- A spring canister that helps lift a robot's arm swings on two trunnions. This piece closes one trunnion's housing and keeps the bearing in it.
- Datum: outer face of the housing, about 149 mm across. Its bore is 80 mm; the bearing's outer ring, 80 mm across, ends 15 mm below the face, and so does the trunnion pin, 40 mm thick.
- Six M8 threads, 18 deep, on a 106 mm circle.
- The canister's pull goes across the bearing into the housing. Endways the cap takes about 1.3 kN, the 135 kg canister at 1 g.
- The bearing is greased from outside through an M8 nipple.
- Dust and oil mist; 800 a year.

Two faces do the work: a flange on the housing and a spigot end at the bearing's outer ring. The spigot is 79.96 mm across and 14.8 mm long. At 15 mm it would reach the ring just as the flange comes down. That leaves nothing for tolerances: a spigot 0.1 mm too long would hold the flange off the housing and let grease out. At 14.8 mm the ring may float by 0.2 to 0.3 mm, which does no harm here. A recess in its end, 68 mm across and 4 mm deep, keeps it off the turning pin and gives the grease room to spread.

The flange is 132 mm across and 14 mm thick, with six M8 holes counterbored by 4 mm. Shared between six screws, 1.3 kN is about 220 N each, so stiffness and a flat joint matter more than strength. An M8 thread runs through the centre for the nipple. The middle rises in two steps, to 23 mm above the joint.

Every face but the holes is round, so I turn it from a sawn disc of C45, drill it on the mill and paint it with the spigot and the joint face masked: 0.02 mm of play a side leaves no room for paint.

The part in CadQuery (millimetres):

```python
"""Trunnion cap."""

import cadquery as cq

PLAY = 0.04
CLEAR = {3: 3.4, 4: 4.5, 5: 5.5, 6: 6.6, 8: 9, 10: 11, 12: 13.5, 16: 17.5, 20: 22}
COUNTERBORE = {6: 11, 8: 15, 10: 18, 12: 20, 16: 26, 20: 40}
BEARINGS = {"6003": (17, 35, 10), "6304": (20, 52, 15), "6205": (25, 52, 15), "6207": (35, 72, 17), "6010": (50, 80, 16), "6910": (50, 72, 12),
            "6913": (65, 90, 13), "3203": (17, 40, 17.5), "22208": (40, 80, 23), "5005": (25, 47, 30)}  # bore, outside, width (ISO 15)


def slip(d):
    """The radius of a spigot that slips into a bore of d."""
    return (d - PLAY) / 2


CHEEK_BOSS = 208
TRUNNION_BEARING = 170
CAP_D = 132
CAP_FLANGE = 14
CAP_BOLTS = (6, 8, 106)

RING_FLOAT = 0.2  # the spigot ends so far short of the bearing's outer ring, and the flange always closes its joint
CAP_SPIGOT = CHEEK_BOSS - TRUNNION_BEARING - BEARINGS["22208"][2] - RING_FLOAT
TRUNNION_CAP = [(0, -CAP_SPIGOT + 4), (34, -CAP_SPIGOT + 4), (34, -CAP_SPIGOT), (slip(80) - 1, -CAP_SPIGOT), (slip(80), -CAP_SPIGOT + 1), (slip(80), 0), (CAP_D / 2, 0),
                (CAP_D / 2, CAP_FLANGE - 2), (CAP_D / 2 - 2, CAP_FLANGE), (42, CAP_FLANGE), (42, CAP_FLANGE + 4), (41, CAP_FLANGE + 5),
                (28, CAP_FLANGE + 5), (28, CAP_FLANGE + 8), (27, CAP_FLANGE + 9), (0, CAP_FLANGE + 9)]

count, size, bolt_circle = CAP_BOLTS

result = (
    cq.Workplane("XZ")
    .polyline(TRUNNION_CAP)
    .close()
    .revolve(360, (0, 0), (0, 1))
    # screw holes
    .copyWorkplane(cq.Workplane("XY", origin=(0, 0, CAP_FLANGE)))
    .polarArray(bolt_circle / 2, 180 / count, 360, count)
    .cboreHole(CLEAR[size], COUNTERBORE[size], 4)
    # grease port
    .copyWorkplane(cq.Workplane("XY", origin=(0, 0, CAP_FLANGE + 9)))
    .pushPoints([(0, 0)])
    .hole(8)
)
```
